A robot of 2.1 kg falls on its back in class. Behind its torso stands a controller that must take none of the blow.

Datum: x from the centreline, y back from the torso's middle, z up from the hip shafts.
- Controller: x ±38, z 14.5 to 83, rear face y 30.6; plugs and leads reach y 48.
- Back plate: rear face y 21. It can bear load across x ±21 at z 12, and out to x ±55.7 from z 79 to 90.
- Side plates: outer faces x ±53.5, M2 threads at y 35, z 51 and 74.5.
- The deck's top is at z 92.
- Ports open downward: USB at x 13.3, y 32.6; charger at x −12.5, y 37.1; switch lever, 3.5 wide with 4 mm of travel, at x 0, y 34.2, reaching down to z 7.
- Arm leads, in 8 mm wrap, enter at both sides at z 64; head leads enter from above at x 0; leg leads, in 8 mm wrap too, enter from below at x ±31, y 37.
- A 28 mm speaker sits inside at z 53.
- It comes off straight backward. 1,000 a year.

To keep a fall off the controller, the cover has to stand on the frame. Its side walls and the port flange at the bottom both run forward to y 21 and rest on the back plate. The rear wall's inside is at y 50.6, so 20 mm stays free behind the board for plugs and leads.

The cover is 1.5 mm aluminium 5052, laser cut and bent from one blank. Side walls, two slanted lower walls, roof and port flange all fold from the rear wall. The sides have 0.2 mm of play over the side plates, and four M2 screws hold them.

Because it comes off straight backward with the lever still in place, the switch's opening is a slot open to the front edge. The arm leads get open slots too, 13 mm high and 19 deep, and the head's leads a 14 × 9 mm notch in the roof. For the leg leads the bottom stays open between the port flange and the slanted walls. Nineteen 3 mm holes let the speaker sound out.

CAD program (CadQuery, mm):

```python
"""Back cover. Over the controller, which it doesn't touch: side walls and port flange stand on the back plate, and take a fall into the frame.
A roof, a speaker grille, notches for the cables of arms and head, and three ports; the port of the switch is open, so the cover comes straight off."""

import cadquery as cq

T = 1.5  # sheet of the limbs and the back cover
FRAME_T = 2  # sheet of torso frame and shin guards: their tapped holes are one diameter deep
R = T
BEND = R + T
RELIEF = T
M2_PLAY = 2.6  # ISO 273 coarse, where a bend lies between the holes that must meet
FORK_PLAY = 0.2  # on each side of what slides between two bent walls, or with two bent walls between plates
OUT_FACE, IDLE_FACE = 18, -20
CASE_HALF = (OUT_FACE - IDLE_FACE) / 2
HORN_FACE = 25.5
YOKE_H = 25
SHOULDER_X = 84
TORSO_HALF = SHOULDER_X - YOKE_H - HORN_FACE + OUT_FACE + FRAME_T
DECK_Z, SIDE_BOTTOM = 92, 44
NECK_WAY, WAY_CORNER = (14, 9), 2
WING_X = TORSO_HALF + FORK_PLAY
COVER_SCREWS = [(35, 51), (35, 74.5)]
BOARD_T = 1.6
STANDOFF_L = 10
COVER_ROOM = 20
BOARD_Y = CASE_HALF + STANDOFF_L
COVER_RIM, COVER_Y = CASE_HALF + FRAME_T, BOARD_Y + BOARD_T + COVER_ROOM
COVER_BOTTOM, COVER_CHIN, PORT_FLANGE = 12, 44, 21
ROOF_GAP, CORNER_RELIEF = 0.5, 1  # the roof of the back cover lies level with the deck, so far from back plate and side walls
ROOF_EDGE = COVER_RIM + ROOF_GAP
ARM_TIE_Z = 64
ARM_WAY = (19, 13)
USB_X = -13.3
SWITCH_X = 0
JACK_X = 12.5
SPEAKER_Z = 53
SWITCH_TRAVEL = 4
LEVER_W = 3.5
LEVER_RISE = 3.6


def bend(start, end, outside):
    """The bend whose axis runs from start to end, between the back plate and a wall that faces outside."""
    start, end, outside = (cq.Vector(v) for v in (start, end, outside))
    axis = cq.Vector(0, 1, 0).cross(outside)
    return (
        cq.Workplane(cq.Plane(origin=start, xDir=axis, normal=outside))
        .moveTo(0, T)
        .rect((end - start).dot(axis), T, centered=False)
        .revolve(90, (0, 0), (1, 0))
    )


def window(x, y, z, width, depth, corner):
    """What a rounded window takes out of a level sheet whose underside is at z."""
    return cq.Workplane("XY", origin=(x, y, z)).rect(width, depth).extrude(T).edges("|Z").fillet(corner)


root, level, sill = WING_X - R, COVER_Y - R, COVER_BOTTOM + BEND
high, low = cq.Vector(root, level, SIDE_BOTTOM), cq.Vector(COVER_CHIN - BEND, level, COVER_BOTTOM + 1)
slant, face_y = (high - low).normalized(), BOARD_Y + BOARD_T
eaves, ridge, corner = DECK_Z - BEND, root - CORNER_RELIEF, DECK_Z - BEND - CORNER_RELIEF

# back plate with speaker grille
half = [
    (PORT_FLANGE + RELIEF, sill),
    (PORT_FLANGE + RELIEF, low.z),
    (low.x, low.z),
    (root, high.z),
    (root, corner),
    (ridge, corner),
    (ridge, eaves),
]
plate = (
    cq.Workplane("XZ", origin=(0, COVER_Y + T, 0))
    .polyline([*half, *[(-x, z) for x, z in reversed(half)]])
    .close()
    .extrude(T)
    .edges("|Y and <Z")
    .filter(lambda e: abs(e.Center().x) < PORT_FLANGE + BEND)
    .fillet(1)
)
grille = (
    cq.Workplane("XZ", origin=(0, COVER_Y + T, SPEAKER_Z))
    .circle(1.5)
    .polarArray(5, 0, 360, 6)
    .circle(1.5)
    .polarArray(10, 0, 360, 12)
    .circle(1.5)
    .extrude(T)
)
plate = plate.cut(grille)

# side wall, and the slanting wall below it
wall = (
    cq.Workplane("YZ", origin=(root + R, 0, 0))
    .moveTo(COVER_RIM, SIDE_BOTTOM + 1)
    .rect(level - COVER_RIM, DECK_Z - SIDE_BOTTOM - 1, centered=False)
    .extrude(T)
    .edges("|X and <Y and <Z")
    .fillet(1.5)
    .edges("|X and >Z")
    .fillet(0.5)
    .pushPoints([(COVER_RIM, ARM_TIE_Z)])
    .slot2D(2 * ARM_WAY[0], ARM_WAY[1])
    .pushPoints(COVER_SCREWS)
    .circle(M2_PLAY / 2)
    .cutBlind(T)
)
outside, length = cq.Vector(slant.z, 0, -slant.x), (high - low).Length - 1
slant_wall = (
    cq.Workplane(cq.Plane(origin=low + outside * R, xDir=slant, normal=outside))
    .rect(length, level - BOARD_Y + 2, centered=False)
    .extrude(T)
    .edges(cq.selectors.ParallelDirSelector(outside))
    .edges("<Y")
    .fillet(1.5)
)
side = (
    wall.union(bend((root, level, SIDE_BOTTOM + 1), (root, level, corner), (1, 0, 0)))
    .union(slant_wall)
    .union(bend(low, low + slant * length, outside))
)

# roof, with the notch for the cables of the head
roof = (
    cq.Workplane("XY", origin=(0, 0, DECK_Z - T))
    .moveTo(0, (level + ROOF_EDGE) / 2)
    .rect(2 * (WING_X - ROOF_GAP), level - ROOF_EDGE)
    .extrude(T)
    .edges("|Z")
    .fillet(0.5)
    .cut(window(0, ROOF_EDGE, DECK_Z - T, NECK_WAY[0], 2 * NECK_WAY[1], WAY_CORNER))
    .union(bend((-ridge, level, eaves), (ridge, level, eaves), (0, 0, 1)))
)

# port flange
flange = (
    cq.Workplane("XY", origin=(0, 0, COVER_BOTTOM))
    .moveTo(0, (level + COVER_RIM) / 2)
    .rect(2 * PORT_FLANGE, level - COVER_RIM)
    .extrude(T)
    .edges("|Z and <Y")
    .fillet(1)
)
for x, rise, size in ((USB_X, 2, (12, 9)), (JACK_X, 6.5, (11, 11))):
    flange = flange.cut(window(-x, face_y + rise, COVER_BOTTOM, *size, 1))
switch_end = face_y + LEVER_RISE + LEVER_W / 2 + 1
flange = flange.cut(
    window(-SWITCH_X, switch_end - COVER_ROOM / 2, COVER_BOTTOM, LEVER_W + SWITCH_TRAVEL + 2, COVER_ROOM, 1)
).union(bend((-PORT_FLANGE, level, sill), (PORT_FLANGE, level, sill), (0, 0, -1)))

result = plate.union(side).union(side.mirror("YZ")).union(roof).union(flange)
```
